Seal a motor's power receptacle to the top of its connector box, to IP65 against water and oil splash. The receptacle has a flange 41 square with four screws on a 31.8 square, all centred on its axis. Its rear barrel, nominally 31.8 and up to 0.4 over, drops through the joint. Round each screw a metal stop 5 across stands 0.8 high and carries the flange, which it also earths. We fit 20,000 a year.

The flange must rest metal to metal on its stops, so the rubber may only fill the 0.8 beside them. Sheet of 1 mm gives a squeeze of 20%, and NBR suits the oil.

The middle hole is 32.6: the largest barrel allowed, 32.2, still enters without dragging the edge along. The screw holes are 5.2, so no rubber gets on top of a stop and breaks the earth contact. That leaves 3.6 of rubber between the barrel's hole and each screw's, and 4.2 at the middle of each side.

The outside follows the flange at 41 square, with corners of 4. It is cut from sheet on a steel-rule die.

CAD program (CadQuery, mm):

```python
"""Power gasket."""

import cadquery as cq

POWER_FLANGE = 41
POWER_PITCH = 31.8
POWER_BARREL_D = 31.8
BARREL_PLAY = 0.8  # on the diameter of the middle hole; the standard lets a barrel be 0.4 over
GASKET_T = 1
STOP_D = 5
STOP_PLAY = 0.2

gasket = (
    cq.Workplane("XY")
    .box(POWER_FLANGE, POWER_FLANGE, GASKET_T, centered=(True, True, False))
    .edges("|Z")
    .fillet(4)
    .faces(">Z")
    .workplane(origin=(0, 0, 0))
    .hole(POWER_BARREL_D + BARREL_PLAY)
    .faces(">Z")
    .workplane(origin=(0, 0, 0))
    .rarray(POWER_PITCH, POWER_PITCH, 2, 2)
    .hole(STOP_D + STOP_PLAY)
)

result = gasket
```
